On a robot's elbow, a hose has to pass round the front of the forearm's bearing without touching the turning forearm.

Datum: the forearm's axis, on the front face of a flat steel plate that stands square to it. Angles count from level, upward positive.
- Lead a hose of up to 20 mm outside diameter from -20 to +28 degrees; it must not bend tighter than 130 mm.
- The forearm turns in front of the plate, within a radius of 115 mm.
- The plate is 6 mm thick and can be tapped. It reaches to a radius of at least 170 mm here.
- A screw's tip stands 0.5 mm out of the plate at radius 149 mm, 0 degrees.
- The hose pulls inward or pushes outward with up to 100 N.
- The arm tips the elbow in use, until the plate's front can face the floor.
- It must lift out without tools. Mortar splashes, washed daily.
- 60 a year.

A curved trough, open at the front, guides the hose and lets it lift out. At 60 a year a mould would not pay, and milling an arc with thin walls wastes most of the block, so it is laser-sintered in PA12, which stands water and knocks.

The trough follows a radius of 148 mm over 60 degrees, from -26 to +34. Its inner wall starts at 130 mm, 15 mm clear of the forearm. It is 28 mm wide inside and 18 mm deep, with 4 mm walls. Two strap slots leave 102 mm of the inner wall's root, where a 100 N pull spread along the wall gives about 6 MPa, which is low for PA12. Seven ribs stiffen the outer wall.

The floor is 10 mm thick. Two M6 screws pass through it into the plate. Their heads stand in the trough, so the hose rides over them; that is where it will wear first. Underneath, a recess of 8 mm diameter and 2 mm depth clears the screw tip.

When the plate faces the floor, a loose hose would drop out of the open front and reach the turning forearm: over the screw heads the middle of a 20 mm hose lies only 2 mm below the walls' edge. So two EPDM rubber straps, 16 mm wide and 2 mm thick, close over it at -9.5 and 17.5 degrees. Each passes through slots 18 mm wide and 3 mm high in both walls, between two ribs, and lies in a groove 2 mm deep in the floor, so that it doesn't lift the hose. It is hooked and unhooked by hand on the outer side; on the inner side it stays 13 mm clear of the forearm.

One strap near the middle, at 8.5 degrees, would leave the hose's ends free to slip out. The middle of a 20 mm hose against the inner wall runs at 144 mm; pulled straight from that strap toward -20 degrees, the hose would pass the axis at 144 x cos 28.5° - 10 = 116.5 mm, only 1.5 mm from the forearm. Two straps keep it at 144 x cos 13.5° - 10 = 130 mm.

The part in build123d (millimetres):

```python
"""Hose cradle. A ribbed trough that leads a hose round the front of the forearm's bearing."""

import math
from collections import namedtuple
from types import SimpleNamespace
from build123d import *

X, Y, Z = Vector(1, 0, 0), Vector(0, 1, 0), Vector(0, 0, 1)
ON_FLOOR = (Align.CENTER, Align.CENTER, Align.MIN)


def facing(point, normal, across=None):
    """A place at point whose z is normal and whose x is across."""
    return Plane(point, x_dir=across if across is not None else (Y if abs(normal.X) > 0.9 else X), z_dir=normal).location


def polar(r, angle, about=(0, 0)):
    return about[0] + r * math.cos(math.radians(angle)), about[1] + r * math.sin(math.radians(angle))


class Bolts(namedtuple("Bolts", "on at m grip length")):
    """Screws at the points of a joint face, whose z looks toward their heads; grip is what they clamp."""

    def moved(self, place):
        return self._replace(on=place * self.on)

    @property
    def seat(self):
        return self.on * Pos(0, 0, self.grip)

    @property
    def depth(self):
        return math.ceil(self.length - self.grip + 2 * PITCH[self.m])


PITCH = {3: 0.5, 4: 0.7, 5: 0.8, 6: 1, 8: 1.25, 10: 1.5, 12: 1.75, 16: 2, 20: 2.5, 24: 3}  # ISO 261
CLEARANCE = {3: 3.4, 4: 4.5, 5: 5.5, 6: 6.6, 8: 9, 10: 11, 12: 13.5, 16: 17.5, 20: 22, 24: 25}  # ISO 273
CRADLE = SimpleNamespace(r=148, w=36, h=28, wall=4, start=-26, sweep=60, ribs=7)
STRAP_SLOT = SimpleNamespace(w=18, h=3, sunk=2)  # for rubber straps 16 x 2, which lie flush with the trough's floor
CRADLE_BOLTS = Bolts(Pos(), [polar(CRADLE.r, CRADLE.start + a) for a in (8, CRADLE.sweep - 8)], 6, 10, 16)
SADDLE_4_ON = facing((178, 0, 0), -Z, X)
SADDLE_T = 1.5
SADDLE_BOLTS = Bolts(Pos(), [(-29, 0), (29, 0)], 6, SADDLE_T, 16)


def rod(d, low, high, on=Pos()):
    return on * Solid.make_cylinder(d / 2, high - low, Plane((0, 0, low)))


def cut_out(at, d):
    with Locations(*at):
        Cylinder(d / 2, 60, mode=Mode.SUBTRACT)


def cut_for(*patterns):
    for bolts in patterns:
        cut_out([tuple((bolts.on * Pos(*p)).position)[:2] for p in bolts.at], CLEARANCE[bolts.m])


with BuildPart() as cradle:
    with BuildSketch(Plane.XZ.rotated((0, 0, CRADLE.start))):
        with Locations((CRADLE.r, 0)):
            Rectangle(CRADLE.w, CRADLE.h, align=(Align.CENTER, Align.MIN))
        with Locations((CRADLE.r, CRADLE_BOLTS.grip)):
            RectangleRounded(CRADLE.w - 2 * CRADLE.wall, CRADLE.h, 7, align=(Align.CENTER, Align.MIN), mode=Mode.SUBTRACT)
    revolve(axis=Axis.Z, revolution_arc=CRADLE.sweep)
    with PolarLocations(CRADLE.r + CRADLE.w / 2 + 1, CRADLE.ribs, CRADLE.start + 3, CRADLE.sweep - 6, endpoint=True):
        Box(6, CRADLE.wall, CRADLE.h, align=ON_FLOOR)
    # each strap passes through both walls, in the second gap between ribs from either end
    with Locations((0, 0, CRADLE_BOLTS.grip - STRAP_SLOT.sunk)), PolarLocations(CRADLE.r, 2, CRADLE.start + 16.5, CRADLE.sweep - 33, endpoint=True):
        Box(CRADLE.w + 2, STRAP_SLOT.w, STRAP_SLOT.h, align=ON_FLOOR, mode=Mode.SUBTRACT)
    cut_for(CRADLE_BOLTS)
    add(rod(8, 0, 2, Pos((SADDLE_4_ON * Pos(*SADDLE_BOLTS.at[0])).position)), mode=Mode.SUBTRACT)  # room for the tip of the screw that comes through the plate

result = cradle.part
```
